You have the lower half of a quadcopter's folding arm: it closes the lead channel, covers the motor and is the landing foot. Datum: pivot axis, x along the arm, floor z 0.

- Body: spigot Ø4.3 to z 12.2, dish face z 10.9, surrounding wall Ø9.8.
- Upper half, meeting at z 15: hub Ø9.4, beam 5.2 wide, motor collar Ø8.3 at x 15.6. The collar has an outward barb, 0.4 high, z 15 to 15.9, ±21° about +x.
- Its rib at x 6.6, 2.9 wide, reaches z 12.35 and pinches two Ø0.45 leads on your floor.
- Its spring finger, 2.2 wide, runs down the hub wall at 214° to z 11.1 and must bend freely.
- Motor: Ø6, base z 7.6, leads from below.
- When stowed, a wall stands 4.9 from the motor's axis, 66° clockwise from +x.

Landing: 5 N up at the foot. 600,000 yearly.

At this number the joint has to snap, so I mould the part in ABS with the catch built in.

A tab on the cup's outer side hooks over the barb through a slot that ends at z 16. It must spring 0.35 mm. Two 0.6 mm slits down to z 9 free about 7 mm of curved wall, whose edges see about 3 × 0.9 × 0.35/7² = 2 % strain, once. The tab ends at ±37°, so it reaches only 4.6 mm toward the stowage wall. Two lugs bear on the upper half's rib and keep the tab hooked.

The beam is a channel with a 1 mm floor and 1.1 mm sides, 4 mm deep. The landing gives 5 × 10.9 = 55 N·mm at the hub's edge, or about 8 MPa.

The cup narrows to a rounded 1.8 mm foot. A duct on its inner side lifts the leads from under the motor into the beam. The hub has a 4.5 mm hole for the spigot and a window in which the finger moves.

The part in CadQuery (millimetres):

```python
"""Arm bottom."""

import cadquery as cq

DRAFT, BORE_DRAFT = 1.0, 0.6
ARM = 15.6
SKIN = 1  # the thinnest wall that ABS fills safely
KNUCKLE_D, ARM_W, CHANNEL_W = 9.4, 5.2, 3
ARM_LOW = 11
ARM_SPLIT = 15
SPIGOT_D = 4.3
PLAY = 0.2
LEAD_IN = 0.3
PAWL_ANGLE = 214
PAWL_W = 2.2
WIRE_GRIP = 6.6
MOTOR_L = 14
MOTOR_TOP = 21.6
POD_D = 8.3
CUP_Z, FOOT_D = 3.3, 1.8
DUCT_W, DUCT_R, DUCT_Z = 3.2, 5.6, 6
TAB_R, TAB_FOOT, TAB_TOP, TAB_ANGLE = 5.25, 14, 17.4, 37
SLOT_ANGLE, SLOT_TOP, BARB = 23, 16, 0.4
SLIT_W, SLIT_Z = 0.6, 9  # two slits make a long spring of the cup's wall under the tab


def rounds(spots, z, d):
    return cq.Workplane("XY", origin=(0, 0, z)).pushPoints(spots).circle(d / 2)


def oblongs(spots, z, w, l):
    return cq.Workplane("XY", origin=(0, 0, z)).pushPoints(spots).rect(w, l)


def pull(sketch, to_z, draft=0.0):
    """Extrudes a level sketch up or down to a height, narrowing by the draft."""
    z = sketch.plane.origin.z
    upward = sketch.extrude(abs(to_z - z), taper=draft)
    return upward if to_z > z else upward.mirror("XY", (0, 0, z))


def swept(points, start, end):
    """A section in (radius, height) turned from one angle to another about the pod's upright axis."""
    return (
        cq.Workplane("XZ", origin=(ARM, 0, 0))
        .polyline(points)
        .close()
        .revolve(end - start, (0, 0, 0), (0, 1, 0))
        .rotate((ARM, 0, 0), (ARM, 0, 1), start)
    )


def mouth(spots, z, d, way):
    """A lead-in at the mouths of bores that run up (1) or down (-1) from a height."""
    return pull(rounds(spots, z, d + 2 * LEAD_IN), z + way * (LEAD_IN + 0.05), 45)


MIDDLE = [(0, 0)]
POD = (ARM, 0)


def arm_shell(wall, to_z):
    """Knuckle and beam from the split up or down to a height, or their inside at this wall."""
    knuckle = pull(rounds(MIDDLE, ARM_SPLIT, KNUCKLE_D - 2 * wall), to_z, DRAFT)
    length = ARM - POD_D / 2 + (0.2 if wall else 1.5)
    width = ARM_W - (ARM_W - CHANNEL_W) * wall / SKIN
    return knuckle.union(pull(oblongs([(length / 2, 0)], ARM_SPLIT, length, width), to_z, DRAFT))


def cup(wall):
    """The motor cup, or its inside at this wall."""
    r = POD_D / 2 - wall
    return (
        cq.Workplane("XZ", origin=(ARM, 0, 0))
        .moveTo(2.6 - 0.7 * wall, CUP_Z + wall)
        .lineTo(0, CUP_Z + wall)
        .lineTo(0, ARM_SPLIT)
        .lineTo(r, ARM_SPLIT)
        .lineTo(r - 0.13, 7.5)
        .tangentArcPoint((2.6 - 0.7 * wall, CUP_Z + wall), relative=False)
        .close()
        .revolve(360, (0, 0, 0), (0, 1, 0))
    )


def duct(wall):
    spots = [(ARM - DUCT_R + 2, 0)]
    return pull(oblongs(spots, ARM_SPLIT - 1 + wall / SKIN, 4 - 2 * wall, DUCT_W - 2 * wall), DUCT_Z + wall, BORE_DRAFT)


def arm_bottom_cuts(body):
    """The slits beside the tab, and the pawl's window."""
    for s in (-1, 1):
        slit = pull(oblongs([(ARM + POD_D / 2 - 0.6, s * SLIT_W / 2)], ARM_SPLIT, 2, SLIT_W), SLIT_Z, BORE_DRAFT)
        body = body.cut(slit.rotate((ARM, 0, 0), (ARM, 0, 1), s * TAB_ANGLE))
    window = (
        pull(oblongs([(KNUCKLE_D / 2 - 0.7, 0)], ARM_SPLIT, 3, PAWL_W + 0.7), ARM_LOW, BORE_DRAFT)
        .rotate((0, 0, 0), (0, 0, 1), PAWL_ANGLE)
        .cut(pull(rounds(MIDDLE, ARM_LOW, SPIGOT_D + PLAY + 1.9), ARM_SPLIT, BORE_DRAFT))
    )
    return body.cut(window)


inner = POD_D / 2 + 0.05
arm = (
    arm_shell(0, ARM_LOW)
    .union(cup(0))
    .union(duct(0))
    .union(pull(rounds([POD], CUP_Z, FOOT_D), 0, 2))
    .edges("<Z")
    .fillet(0.4)
)

# the slotted tab that hooks over the collar's barb
leg = [(3.8, TAB_FOOT - 1.4), (4, TAB_FOOT - 1.4), (TAB_R, TAB_FOOT), (TAB_R, SLOT_TOP), (inner, SLOT_TOP), (inner, ARM_SPLIT), (3.8, ARM_SPLIT)]
for start, end in ((SLOT_ANGLE, TAB_ANGLE), (-TAB_ANGLE, -SLOT_ANGLE)):
    arm = arm.union(swept(leg, start, end))
bridge = [(inner, SLOT_TOP), (TAB_R, SLOT_TOP), (TAB_R, TAB_TOP), (inner + BARB, TAB_TOP), (inner, TAB_TOP - 0.9)]
arm = arm.union(swept(bridge, -TAB_ANGLE, TAB_ANGLE))

arm = arm.cut(arm_shell(SKIN, ARM_LOW + SKIN)).cut(cup(SKIN)).cut(duct(SKIN))

# seats under the motor
arm = arm.union(pull(oblongs([(ARM, s * 2.65) for s in (-1, 1)], CUP_Z + 1.3, 0.9, 0.9), MOTOR_TOP - MOTOR_L - 0.15))

# two lugs bear on the arm top's rib and so keep the tab on its barb
lugs = [(WIRE_GRIP - 1.1, s * CHANNEL_W / 2) for s in (-1, 1)]
arm = arm.union(pull(oblongs(lugs, ARM_LOW + SKIN, 1, 1.4), ARM_SPLIT - 0.6, BORE_DRAFT))

arm = arm.cut(pull(rounds(MIDDLE, ARM_LOW, SPIGOT_D + PLAY), ARM_LOW + SKIN))
arm = arm.cut(mouth(MIDDLE, ARM_LOW, SPIGOT_D + PLAY, 1))

result = arm_bottom_cuts(arm)
```
